The middle segment of an artificial finger needs a skeleton, which a plastic cover will enclose.

Origin at its rear joint, x toward the fingertip, y to the back:

- Three 2.5 mm cross pins, fixed in this part: at (0, 0) for the previous segment's neck, at (-10.5, 0.3) for a driving link, at (17.3, 0.2) for the fingertip's link. Each of these neighbours is 5.4 mm wide and turns on its pin.
- A coupler 2 mm thick crosses the segment from the palm side near x = 2 to the back near x = 11.
- With the finger open, the backs of a locking pawl's two lugs lie on a line that passes (-13.7, -0.9) and ends at (-11.6, -1.6), 9.6 mm wide overall. This part must press them down there, and so end the opening.
- The cover's tunnel is 10.3 mm wide; an M2.5 screw enters from each side at (-6.8, 0.2).
- The driving link's force puts up to 1,850 N on the rear joint.
- 200 a year, in sweat and rain.

All three neighbours run in the middle, so the part becomes two cheeks, 10 mm wide overall with a 5.6 mm slot. Each cheek is 2.2 mm thick. At the rear joint, less a 0.2 mm lead-in, the bearing pressure is 925 / (2.0 × 2.5) = 185 MPa, which 7075-T6 takes easily.

Only two ties fit between the moving links. A web 1.5 mm thick stands on the back, behind the rear joint and above the neck. A bridge 2.2 mm long lies on the palm side near the front, below the coupler.

The rear ends of the cheeks run out as horns along the lugs' line, so the same faces reset the pawl and stop the finger. The cover's screws thread straight into the cheeks.

Cheeks and ties are milled as one piece and then anodised. The three bores are reamed to 2.49 mm only after that, in one setting, which keeps them in line: a coat 0.01 mm thick would close them by about 0.01 mm, too much for a light press in such thin eyes. The pins go in with retaining compound, which also seals the bare bores against sweat.

The model, in CadQuery:

```python
"""Middle link. Two cheeks, a web and a palm bridge. The horns at its rear end tip the pawl back into mesh."""

import math
import cadquery as cq


def polar(centre, radius, angle):
    return (centre[0] + radius * math.cos(math.radians(angle)), centre[1] + radius * math.sin(math.radians(angle)))


def heading(a, b):
    return math.degrees(math.atan2(b[1] - a[1], b[0] - a[0]))


def beside(origin, angle, along, across):
    """The point so far along and to the left of a line that leaves origin at that angle."""
    return polar(polar(origin, along, angle), across, angle + 90)


PIN = 2.5
PRESS = -0.01
SIDE_PLAY = 0.1
LEAD_IN = 0.2
M2_5 = 2.5
B3 = (38, 0)
PAWL_PIN = (15.4, 5.6)
LEAN = -20
MIDDLE_A2 = (-10.5, 0.3)
MIDDLE_T = (17.3, 0.2)
MIDDLE_SCREW = (-6.8, 0.2)
MIDDLE = cq.Location((*B3, 0), (0, 0, 1), LEAN)
LINK_W = 10
NECK_W = 5.4
SLOT_W = NECK_W + 2 * SIDE_PLAY
MIDDLE_WEB = 0.2  # y of the underside of the middle link's web
HUMP_R = 3
SLOPE = -37
LUG_T = 1.2


def outline(*stations):
    """Lines and arcs through stations: (x, y) a corner, (x, y, r) a rounded one, ((x, y), r) a circle that is passed on its right (r < 0: left)."""
    rings = [(s[0], s[1], 0) if isinstance(s[0], tuple) else (s[:2], 0, s[2] if len(s) > 2 else 0) for s in stations]
    pairs = list(zip(rings, rings[1:] + rings[:1]))
    ways = [heading(a, b) + math.degrees(math.asin((ra - rb) / math.dist(a, b))) for (a, ra, _), (b, rb, _) in pairs]
    bends = []
    for k, (centre, radius, corner) in enumerate(rings):
        come, go = ways[k - 1], ways[k]
        turn = (go - come) % 360 - 360 * (radius < 0) if radius else (go - come + 180) % 360 - 180
        if corner:
            radius = math.copysign(corner, turn)
            centre = polar(centre, radius / math.cos(math.radians(turn / 2)), come + turn / 2 + 90)
        bends.append([polar(centre, radius, come - 90 + turn * part) for part in (0, 0.5, 1)])
    wire = cq.Workplane("XY").moveTo(*bends[-1][2])
    for start, middle, end in bends:
        wire = wire.lineTo(*start)
        if math.dist(start, end) > 1e-6:
            wire = wire.threePointArc(middle, end)
    return wire.close()


def slot(x0, x1, y0=-50, y1=50):
    """The space between the cheeks from x0 to x1 and from y0 to y1."""
    return (
        cq.Workplane("XY")
        .box(x1 - x0, y1 - y0, SLOT_W, centered=(False, False, True))
        .translate((x0, y0, 0))
    )


def horn(along):
    point = beside(PAWL_PIN, SLOPE, along, HUMP_R + LUG_T + 0.04)
    return (MIDDLE.inverse * cq.Location((*point, 0))).toTuple()[0][:2]


link = (
    outline(horn(8.6) + (0.25,), horn(12.6) + (3,), (0, -3.2, 20), (MIDDLE_T, 2.8), (7, 4, 10), (MIDDLE_A2, 2.8))
    .extrude(LINK_W / 2, both=True)
    .cut(slot(-20, -4.6).edges("|Y and >X").fillet(1))
    .cut(slot(-3.1, 11.2).edges("|Y").fillet(1))
    .cut(slot(13.4, 25).edges("|Y and <X").fillet(1))
    .cut(slot(-7, 0, -10, MIDDLE_WEB))
    .cut(slot(9, 16, -1.4, 10))
)

# reamed pin holes with a lead-in, then the screw hole
side = cq.Workplane("XY", origin=(0, 0, LINK_W / 2))
link = (
    link.copyWorkplane(side)
    .pushPoints([MIDDLE_A2, (0, 0), MIDDLE_T])
    .cskHole(PIN + PRESS, PIN + PRESS + 2 * LEAD_IN, 90)
)
link = link.copyWorkplane(side).pushPoints([MIDDLE_SCREW]).hole(M2_5)

result = link
```
